A robot gripper has a row of push keys in its cover, each of which passes a fingertip's push to a small switch. Datum: the cover's inner face, z = 0, outward positive.
- The key works in an opening 9.1 × 4.9 mm with 2.25 mm corners, through a wall 2.5 mm thick. These are its sizes at the inner face; it widens outward by 1.5° a side.
- The switch's plunger is 2 mm across. Its top stands at z = -2.0, it travels 0.25 mm and needs 3.4 N.
- Tolerances of cover and switch must never hold the switch down.
- The key must be easy to feel, must not sink below the face when pressed, and must not fall out.
- The next key is 12 mm away along the opening's long side.
- 4,500 a year, all alike.

To be felt, the key stands 0.9 mm proud with its flange against the wall. It is then 0.25 mm clear of the switch, so tolerances up to that size can't press it. Nothing holds it there: with the cover facing up it drops onto the plunger and stands 0.65 mm proud. Gap and switch travel add up to 0.5 mm, and at nominal sizes 0.4 mm still shows at the bottom of the stroke.

Tolerances can also widen the gap by the same 0.25 mm, and 0.15 mm shows even then. A key that stood only 0.6 mm proud would sink 0.15 mm below the face.

The body is 8.8 × 4.6 mm, which leaves 0.15 mm of play all round at the inner face; the draft of key and opening widens it to 0.28 mm at the outer face. A flange 10.8 mm long and 1.2 mm thick catches behind the wall at both ends, and clears the next key's flange by 1.2 mm. Across the short side it is only 4.8 mm, so the ends alone retain the key.

It is injection moulded in PC and parted at the flange. Two blind 2 mm holes from behind thin the body and leave 1.4 mm under the face, which limits sink marks. Between them a 1.8 mm pin reaches past the flange toward the plunger.

CAD program (CadQuery, mm):

```python
"""Key. Its flange lies behind the cover at z = 0; the pin under it works the switch."""

from math import radians, tan
import cadquery as cq

WALL = 2.5
DRAFT, FINE_DRAFT = 1.5, 0.6  # degrees: body and flange; cored holes
FACE_Z = 42  # this, INNER_Z and BOARD_Z are heights in the gripper; the key's own z = 0 lies at INNER_Z
INNER_Z = FACE_Z - WALL
KEY_W = 8.8
KEY_H = 4.6
KEY_R = 2.1
KEY_PROUD = 0.9  # still shows when pressed, even if tolerances widen the gap by 0.25
KEY_FLANGE_W, KEY_FLANGE = 10.8, 1.2
KEY_GAP = 0.25
BOARD_Z = 36
SWITCH_H = 1.5


def lean(height, draft=DRAFT):
    """How far a drafted wall draws in over a height."""
    return abs(height) * tan(radians(draft))


def rounded(width, height, r):
    """A rectangle with rounded corners."""
    return cq.Sketch().rect(width, height).vertices().fillet(r)


body = (
    cq.Workplane("XY")
    .placeSketch(rounded(KEY_W, KEY_H, KEY_R))
    .extrude(WALL + KEY_PROUD, taper=DRAFT)
    .faces(">Z")
    .edges()
    .fillet(0.6)
)

# the YX plane faces down, with its local x along y
flange = (
    cq.Workplane("YX")
    .placeSketch(rounded(KEY_H + 0.2, KEY_FLANGE_W, 0.8))
    .extrude(KEY_FLANGE, taper=DRAFT)
)

core_depth = KEY_FLANGE + WALL + KEY_PROUD - 1.4
cores = (
    cq.Workplane("XY")
    .workplane(offset=-KEY_FLANGE)
    .pushPoints([(KEY_W / 4 + 0.1, 0), (-KEY_W / 4 - 0.1, 0)])
    .circle(2 / 2 + lean(core_depth, FINE_DRAFT))
    .extrude(core_depth, taper=FINE_DRAFT)
)

pin_length = INNER_Z - KEY_FLANGE - (BOARD_Z + SWITCH_H + KEY_GAP)
pin = (
    cq.Workplane("YX")
    .workplane(offset=KEY_FLANGE)
    .circle(1.8 / 2 + lean(pin_length, 3))
    .extrude(pin_length, taper=3)
)

result = body.union(flange).cut(cores).union(pin)
```
